Cables leave the rear housing of an indoor robot through a 44 mm hole in its 4 mm steel roof, and this part carries them up into an upright conduit sleeve with an M36 × 1.5 thread 12 mm long, centred over that hole. Taking the hole's centre as datum and "back" as away from the robot's column, the roof has M5 threads 14 mm back and 24 mm to either side, and 34 mm back and 28 mm to either side; it ends 45 mm back. The robot's arm can swing in from either side until its flank, at this part's level, lies 31 mm from the sleeve's axis, along a line 32° off the centreline, and someone may push the 150 mm sleeve at its top with 200 N; the yearly need is 200 pieces.

The arm's flank leaves little room toward the column, so the plan has a round nose of 27 mm radius there and widens to 76 mm at the back, where the screws need metal. That keeps about 4 mm to the arm at full overrun.

I mill it from 6061 bar. A folded sheet box would need a welded-in threaded boss for the sleeve. Here the 14 mm roof takes the whole M36 thread, and a 44 mm bore below it continues the housing's hole without an edge for the cables. The nose wall is 5 mm.

The part is 50 mm high. A 200 N push at the sleeve's top makes 200 × 0.2 = 40 N m at the roof. The worst direction is backward, where the front pair of screws, 29 mm from the back edge, would carry about 0.7 kN each. Four M5 screws go in from above with sunk heads, so they can be reached with the housing closed.

CAD program (CadQuery, mm):

```python
"""Conduit box."""

import math
import cadquery as cq

CLEARANCE = {3: 3.4, 4: 4.5, 5: 5.5, 6: 6.6, 8: 9.0, 10: 11.0, 12: 14.0, 14: 15.5}
COUNTERBORE = {4: 8.0, 5: 9.5, 6: 11.0, 8: 14.0, 10: 18.0, 12: 20.0, 14: 24.0}
HOOD_HALF = 38
HOOD_BACK = 43
HOOD_H = 50
HOOD_R, HOOD_WAY, HOOD_ROOF, HOOD_SCREWS = 27, 44, 14, ((14, 24), (34, 28))  # the narrow nose clears the arm's flank at full overrun
SLEEVE_THREAD = 36


def polar(r, angle):
    return r * math.cos(math.radians(angle)), r * math.sin(math.radians(angle))


def pair(x, y):
    return [(x, y), (x, -y)]


HOOD_POINTS = [p for x, y in HOOD_SCREWS for p in pair(x, y)]


def nosed_plan(radius, x, y):
    """A round nose about the origin, tangents to the point, and straight across the back; symmetric about x."""
    touch = polar(radius, math.degrees(math.atan2(y, x) + math.acos(radius / math.hypot(x, y))))
    return (
        cq.Workplane("XY")
        .moveTo(*touch)
        .threePointArc((-radius, 0), (touch[0], -touch[1]))
        .lineTo(x, -y)
        .lineTo(x, y)
        .close()
    )


hood = (
    nosed_plan(HOOD_R, HOOD_BACK, HOOD_HALF)
    .extrude(HOOD_H)
    .edges("|Z and >X")
    .fillet(3)
    .faces("<Z")
    .workplane(origin=(0, 0, 0))
    .hole(HOOD_WAY, HOOD_H - HOOD_ROOF)
    .faces(">Z")
    .workplane(origin=(0, 0, HOOD_H))
    .hole(SLEEVE_THREAD)
    .pushPoints(HOOD_POINTS)
    .cboreHole(CLEARANCE[5], COUNTERBORE[5], 6)
)

result = hood
```
